Design the right thumb of a small robot figurine, a dark, soft-looking digit on a closed white fist about 33 mm thick. It doesn't move.

- Datum: the centre of an oblong hole in the fist, at the flat seat inside where the hole ends. The hole's long side is upright. It measures 4.9 x 2.9 mm at the seat and about 5.1 x 3.1 mm at the skin, 5.6 mm further out.
- The seat is a flat rim 1.1 mm wide round the hole. Behind it, 7 mm of depth is free.
- The fist's skin curves away below the hole: 7 mm lower it is only about 1.6 mm outward of the seat.
- The thumb points down and must not turn in its hole.
- It goes in by hand, without adhesive, after the fist is closed.
- People may lift the figurine by it: 12 N in any direction.
- Indoor use, 50,000 a year.

A part that is pushed in by hand, looks soft and holds without adhesive suits TPE, injection moulded in black.

The thumb is a tapered round body, 5.6 mm across at the root and 7.6 mm at the tip, 14 mm long over all. Its back is cut to the fist's own curve with 0.05 mm to spare, so it sits close at the root, while the tip stands a little clear where the fist falls away.

An oblong plug of 5 x 3 mm fills the hole and stops the thumb from turning. At its end a barb stands out by 0.8 mm all round, with a flat back that catches on the seat and a 1.8 mm taper that leads it in. It takes 2.2 of the 7 mm of free depth. On its way in, the barb's 6.6 x 4.6 mm must squeeze through 4.9 x 2.9 mm, about half its section. Dry TPE may jam there, so the barb goes in wet with soapy water, and a trial must show that a hand can push it home.

The barb bears on about 12.7 mm², so a straight pull of 12 N is 0.9 MPa. An outward pull at the tip is worse. It acts 6.6 mm below the hole's centre and pries the thumb over the top of its root, 3.3 mm above that centre, so the barb takes up to 12 x 9.9 / 3.3 = 36 N, or 2.8 MPa, until the soft thumb bends into line with the pull. Whether the soft barb folds at these loads needs a pull test, both straight and at the tip.

CAD program (FreeCAD, mm):

```python
"""Right thumb. Z is up and +Y points out of the fist; the hole's centre at the seat lies at (49.8, 7, 37)."""

import math
import FreeCAD as App
import Part
from FreeCAD import Vector

DRAFT = 1
BARB = 0.8  # by which a soft barb overlaps its flat seat
BARB_LONG = 2.2
SHOULDER, ARM_ANGLE = (29, 102), 30
ARM = [(0, -1.3, 0.1, 0.7), (0.4, -2.5, 1.3, 1.9), (1.8, -3.7, 3, 3.3), (4.5, -4.4, 4.7, 4.6), (12, -5.8, 7.6, 6.6), (20, -7.6, 10, 8.4), (30, -9.7, 13, 10.6), (40, -12.4, 15.6, 13), (50, -16, 17, 15.3),
       (60, -19.2, 16.3, 16.6), (67, -20.8, 14.1, 16.4), (72, -21.1, 11.3, 15.2), (76, -19.7, 7.8, 12.9), (79, -16.6, 3.8, 9.6), (81, -12.2, -0.8, 5.4), (81.7, -8, -5, 1.5)]
THUMB, THUMB_Y, THUMB_D = [(49.8, 37.6), (48.9, 30.4)], -14, (5.6, 7.6)
THUMB_PLUG_AT, THUMB_SEAT, THUMB_PLUG = (49.8, 37), 7, (5, 3)
BACK = 1


def tan(degrees):
    return math.tan(math.radians(degrees))


def plane(origin, x_dir, z_dir):
    return App.Placement(origin, App.Rotation(x_dir, z_dir.cross(x_dir), z_dir, "ZXY"))


ARM_PLANE = plane(Vector(SHOULDER[0], 0, SHOULDER[1]),
                  Vector(math.sin(math.radians(ARM_ANGLE)), 0, -math.cos(math.radians(ARM_ANGLE))),
                  Vector(0, -1, 0))


def oblong(size, levels):
    """A peg or hole with round ends, its length along X. levels: (height, by how much a side it is larger there)."""
    wires = []
    for height, more in levels:
        r = size[1] / 2 + more
        c = (size[0] - size[1]) / 2
        p1, p2 = Vector(-c, -r, height), Vector(c, -r, height)
        p3, p4 = Vector(c, r, height), Vector(-c, r, height)
        wires.append(Part.Wire([
            Part.LineSegment(p1, p2).toShape(),
            Part.Arc(p2, Vector(c + r, 0, height), p3).toShape(),
            Part.LineSegment(p3, p4).toShape(),
            Part.Arc(p4, Vector(-c - r, 0, height), p1).toShape(),
        ]))
    return Part.makeLoft(wires, True, True)


def even(rows, count):
    """Rows at even steps, on curves that pass through the given ones and never overshoot them."""
    steps = [math.hypot(b[0] - a[0], max(abs(v - u) for u, v in zip(a[1:], b[1:]))) for a, b in zip(rows, rows[1:])]
    rates = [[(v - u) / h for u, v in zip(a, b)] for a, b, h in zip(rows, rows[1:], steps)]
    slopes = [rates[0], *([2 * p * q / (p + q) if p * q > 0 else 0 for p, q in zip(a, b)] for a, b in zip(rates, rates[1:])), rates[-1]]
    out = []
    for i in range(count):
        s, k = i * sum(steps) / (count - 1), 0
        while k < len(steps) - 1 and s > steps[k]:
            s, k = s - steps[k], k + 1
        t, h = s / steps[k], steps[k]
        out.append([(1 + 2 * t) * (1 - t) ** 2 * a + t * (1 - t) ** 2 * h * p + t * t * (3 - 2 * t) * b + t * t * (t - 1) * h * q for a, b, p, q in zip(rows[k], rows[k + 1], slopes[k], slopes[k + 1])])
    return out


def inward(rows, wall):
    """The rows of the surface that lies one wall further in."""
    out = []
    for k, row in enumerate(rows):
        a, b = rows[max(k - 1, 0)], rows[min(k + 1, len(rows) - 1)]
        leans = [math.atan2(way * (b[i] - a[i]), b[0] - a[0]) for i, way in ((1, -1), (2, 1), (3, 1))]
        shift = wall * math.sin((leans[0] + leans[1] + 2 * leans[2]) / 4)
        less = [(wall - shift * math.sin(lean)) / math.cos(lean) for lean in leans]
        out.append((row[0] + shift, row[1] + less[0], row[2] - less[1], row[3] - less[2]))
    return out


def spline(points, first, last):
    """A cubic curve through the points at parameters 0, 1, 2..., with these exact derivatives at its ends."""
    n = len(points) - 1
    poles = [points[0], points[0] + first * (1 / 3), *points[1:-1], points[-1] - last * (1 / 3), points[-1]]
    for _ in range(60):
        for k in range(1, n):
            before, after = 1 / 4 if k == 1 else 1 / 6, 1 / 4 if k == n - 1 else 1 / 6
            poles[k + 1] = (points[k] - poles[k] * before - poles[k + 2] * after) * (1 / (1 - before - after))
    curve = Part.BSplineCurve()
    curve.buildFromPolesMultsKnots(poles, [4] + [1] * (n - 1) + [4], [float(k) for k in range(n + 1)], False, 3)
    return curve.toShape()


def arch(x, y0, y1, high):
    """Half an elliptic section across X, from y1 over high to y0; it leans in by the draft."""
    y, half, lean = (y0 + y1) / 2, (y1 - y0) / 2, abs(high) * tan(DRAFT)
    fine = []
    for k in range(401):
        t = k * math.pi / 400
        r = math.sin(t) if 0 < k < 400 else 0
        fine.append(Vector(x, y + (half - lean * r) * math.cos(t), high * r))
    run = [0]
    for a, b in zip(fine, fine[1:]):
        run.append(run[-1] + (b - a).Length)
    points, i = [fine[0]], 0
    for k in range(1, 12):
        s = run[-1] * k / 12
        while run[i + 1] <= s:
            i += 1
        points.append(fine[i] + (fine[i + 1] - fine[i]) * ((s - run[i]) / (run[i + 1] - run[i])))
    points.append(fine[-1])
    ways = [Vector(0, -lean, way * high).normalize() * (run[-1] / 12) for way in (1, -1)]
    return spline(points, *ways)


def skin(rows, inset, at, count=28):
    """A smooth solid along X through rows (x, y0, y1, half thickness)."""
    wires = []
    for x, y0, y1, high in inward(even(rows, count), inset):
        wires.append(Part.Wire([arch(x, y0, y1, way * high) for way in (1, -1)]))
    return Part.makeLoft(wires, True, False, False, 8).transformed(at.toMatrix())


def thumb_plane(side):
    """Its z points into the forearm."""
    return plane(Vector(THUMB_PLUG_AT[0], -side * THUMB_Y, THUMB_PLUG_AT[1]), Vector(0, 0, 1), Vector(0, -side, 0))


def plug(at, size, length):
    """A soft peg, oblong so that it can't turn, whose barb catches at that length."""
    peg = oblong(size, [(0, 0), (length, 0)])
    barb = oblong(size, [(length, BARB), (length + 0.4, BARB), (length + BARB_LONG, -0.5)])
    return peg.fuse(barb).removeSplitter().transformed(at.toMatrix())


side = BACK

top, tip = (Vector(x, -side * THUMB_Y, z) for x, z in THUMB)
(a, b), length = (d / 2 for d in THUMB_D), (tip - top).Length
lean = math.degrees(math.asin((b - a) / length))

root = Part.makeCircle(a, Vector(0, 0, 0), Vector(0, 0, 1), 90 + lean, 180)
end = Part.makeCircle(b, Vector(length, 0, 0), Vector(0, 0, 1), 0, 90 + lean)
profile = Part.Wire([
    Part.makeLine(Vector(-a, 0, 0), Vector(length + b, 0, 0)),
    end,
    Part.makeLine(end.Vertexes[1].Point, root.Vertexes[0].Point),
    root,
])
thumb = Part.Face(profile).revolve(Vector(0, 0, 0), Vector(1, 0, 0), 360)
thumb = thumb.transformed(plane(top, (tip - top).normalize(), Vector(0, 1, 0)).toMatrix())
thumb = thumb.cut(skin(ARM, -0.05, ARM_PLANE, count=40))
thumb = thumb.fuse(plug(thumb_plane(side), THUMB_PLUG, abs(THUMB_Y) - THUMB_SEAT)).removeSplitter()

result = thumb
Part.show(result)
```
